Wanted: a cover that closes a delta robot's hub against dust and fingers. It carries no load but a hand on a push button. Two are needed, once.

Heights count from the lower plate, angles round the hub's axis.
- It stands between two plates 119 mm apart
- Three columns, 20 mm in diameter, join the plates on a radius of 88 mm at 15, 135 and 255°
- Three sensors, 8 mm in diameter and 21 mm high, stand inside on a radius of 102 mm at -60, 60 and 180°
- Outside, neighbouring covers leave a circle of 232 mm up to a height of 3.5 mm
- At -21, 99 and 219° the corner of a window in the lower plate, open to the room inside a neighbouring cover, reaches in to a radius of 103 mm
- At 0° a push button sits outside: housing 32 mm across, M16 barrel 13 mm long, with a nut 5 mm thick
- It must come off upward once the top plate is away

For two covers a mould is out of the question, and a rolled sheet would need a separate seat for the button. The shell is printed in PA12 powder in one piece, with 3 mm walls and no supports.

It is a drum of 230 mm, 1 mm inside the neighbours' circle all round. Its inside radius of 112 mm leaves 6 mm beside the sensors. Three flats with recesses at their feet and three fine grooves shape the outside.

The recesses stand back to 92 mm from the axis. Open below, they would bare the corners of the lower plate's windows: from 103 mm out to the neighbours' edge at 116 mm each would leave an opening 13 mm wide, which lets in dust and a fingertip. So each recess has a floor 3 mm thick that reaches out to the drum's radius of 115 mm, and only the gap of 1 mm to the neighbours stays open.

No screws hold it. Three eyes near the top slip over the columns with 0.3 mm a side and centre it, and the two plates trap its 119 mm height. If the print comes out tall, its rim has to be rubbed down.

On a curved wall the button's nut would bear on two points, so there the shell has a seat 5 mm thick, flat inside and out.

The model, in CadQuery:

```python
"""Hub shell."""

import cadquery as cq

PROFILE = 40  # slot profile 40 x 40, slot 8
HALF = PROFILE / 2
TOP_Z = 1255
SHOULDER_Z = 1058
AZIMUTHS = (-60, 60, 180)
BASE_Z = 36
BASE_T = 12
BASE_TOP = BASE_Z + BASE_T
TOP_PLATE_T = 10
HUB_TOP = TOP_Z - HALF - TOP_PLATE_T - SHOULDER_Z
HUB_H = HUB_TOP - BASE_TOP
HUB_D, HUB_WALL, HUB_FLAT, HUB_FLAT_TURN = 230, 3, 108, 30
HUB_SEAM_W, HUB_SEAM_DEEP = 1, 0.6  # over each arm; the shell is printed in one and the seams are grooves
RECESS_W, RECESS_H, RECESS_AT = 72, 38, 92
COLUMN_D = 20
COLUMN_R = 88
COLUMN_TURN = 75
RELEASE_Z, RELEASE_SEAT, RELEASE_D, RELEASE_HOLE = 55, 116, 32, 16.5  # brake release button on the hub


def places(r, turn, z=0):
    """Three places around the hub at a radius, turned from the first arm."""
    return cq.Workplane("XY", origin=(0, 0, z)).polarArray(r, AZIMUTHS[0] + turn, 360, len(AZIMUTHS))


def blocks(r, width, z, turn):
    """Three boxes around the hub, between limits of radius and height."""
    return places((r[0] + r[1]) / 2, turn, z[0]).rect(r[1] - r[0], width).extrude(z[1] - z[0])


def button(d, x0, x1):
    """A cylinder on the axis of the brake release button, between limits from its seat."""
    return cq.Workplane("YZ", origin=(RELEASE_SEAT + x0, 0, RELEASE_Z)).circle(d / 2).extrude(x1 - x0)


def hub_body(wall):
    """The hub's outside, or with a wall its room: a drum with three flats, each recessed at its foot."""
    return (
        cq.Workplane("XY")
        .circle(HUB_D / 2 - wall)
        .extrude(HUB_H)
        .cut(blocks((HUB_FLAT - wall, HUB_D), HUB_D / 2, (0, HUB_H), HUB_FLAT_TURN))
        .cut(blocks((RECESS_AT - wall, HUB_D), RECESS_W + 2 * wall, (0, RECESS_H + wall), HUB_FLAT_TURN))
    )


def recess_floors():
    """The floors of the recesses, out to the drum's radius; they run 2 into the walls."""
    drum = cq.Workplane("XY").circle(HUB_D / 2).extrude(HUB_H)
    return blocks((RECESS_AT - 2, HUB_D), RECESS_W + 4, (0, HUB_WALL), HUB_FLAT_TURN).intersect(drum)


shell = (
    hub_body(0)
    .union(button(RELEASE_D + 4, -6, 0))  # seat of the brake release button
    .cut(hub_body(HUB_WALL))
    .union(button(RELEASE_D, -5, -3))
    .cut(button(RELEASE_HOLE, -10, 0))
    .cut(blocks((HUB_D / 2 - HUB_SEAM_DEEP, HUB_D / 2 + 1), HUB_SEAM_W, (0, HUB_H), 0))
)

# eyes that centre it on the columns
shell = (
    shell.union(places(COLUMN_R, COLUMN_TURN, HUB_H - 15).circle((COLUMN_D + 7) / 2).extrude(15))
    .union(blocks((COLUMN_R, HUB_D / 2 - 1 + 0.0), 6, (HUB_H - 15, HUB_H), COLUMN_TURN))
    .cut(places(COLUMN_R, COLUMN_TURN).circle((COLUMN_D + 0.6) / 2).extrude(HUB_H))
)

# they cover the window corners in the lower plate
shell = shell.union(recess_floors())

result = shell
```
